- Purpose: one of a pair of links that carry a caster leg and pass its load to a rubber spring.
- Datum: the spring's axis. The flat end of its core has two M5 threads 10 mm apart, on a line turned 22 degrees upward from the link's line.
- Other end: an 8 mm hardened pin, 60 mm from the datum, which turns in bronze bushes in the leg.
- At rest the link slopes 10 degrees down. Its lower edge must meet an 18 mm round buffer when it droops to about 23 degrees; the buffer's centre lies 20 mm ahead of the datum and 29 mm below it.
- Load per link: 3.8 Nm from the spring and about 100 N along the link.
- Outdoors; four a year.

The buffer sets the link's width. With the edge 10 mm from the centre line, contact comes at 22.8 degrees of droop, so the link is 20 mm wide with round ends and needs no separate stop lug.

It is milled from 6061, 12 mm thick. The pin's bushes are in the leg, so the link has only a plain 8 mm hole. Nothing keys the pin there, so it may turn a little and wear the hole in time. The thickness gives the pin a seat 11 mm long between the lead-ins, about 1.4 diameters, which keeps it square. Both faces have a lead-in there.

At the spring end two 5.2 mm holes take M5 screws into the core. The torque puts 3.8 / 0.010 = 380 N across each, which the clamped joint holds. Their line is turned 22 degrees, so that the link slopes 10 degrees down when the robot's weight has twisted the rubber. The flat, equal faces let one part serve either side of the leg.

The model, in OpenSCAD:

```openscad
// Upper link. The spring's axis is the z axis; x runs toward the pin and y points down, so a line turned upward has a negative angle.

$fn = 96;

LEAD_IN = 0.5;
SMALL_ELEMENT = [27, 40, 15, 10, 5];
LEG_TWIST = -12;
FITTED = 0.2;
LEG_BUSH = [8, 10, 12, 15];
LINK_L = 60;
LINK_DROP = 10;
LINK_W = 20;
LINK_T = 12;
eps = 0.01;

function polar(radius, angle) = [radius * cos(angle), radius * sin(angle)];

function element_holes(pitch, slope) = [for (k = [0, 180]) polar(pitch / 2, slope + k)];

LINK_HOLES = element_holes(SMALL_ELEMENT[3], LEG_TWIST - LINK_DROP);

module link_outline() {
    hull()
        for (x = [0, LINK_L])
            translate([x, 0]) circle(d = LINK_W);
}

// A hole through the link's thickness.
module hole(d) {
    translate([0, 0, -eps]) cylinder(d = d, h = LINK_T + 2 * eps);
}

// The lead-in of a bore that opens upward at z = 0.
module lead_in(d) {
    translate([0, 0, -LEAD_IN])
        cylinder(r1 = d / 2, r2 = d / 2 + LEAD_IN + eps, h = LEAD_IN + eps);
}

// A bore with a lead-in at both faces.
module pin_hole(x) {
    translate([x, 0, 0]) {
        hole(LEG_BUSH[0]);
        translate([0, 0, LINK_T]) lead_in(LEG_BUSH[0]);
        mirror([0, 0, 1]) lead_in(LEG_BUSH[0]);
    }
}

difference() {
    linear_extrude(LINK_T) link_outline();
    for (p = LINK_HOLES)
        translate(p) hole(5 + FITTED);
    pin_hole(LINK_L);
}
```
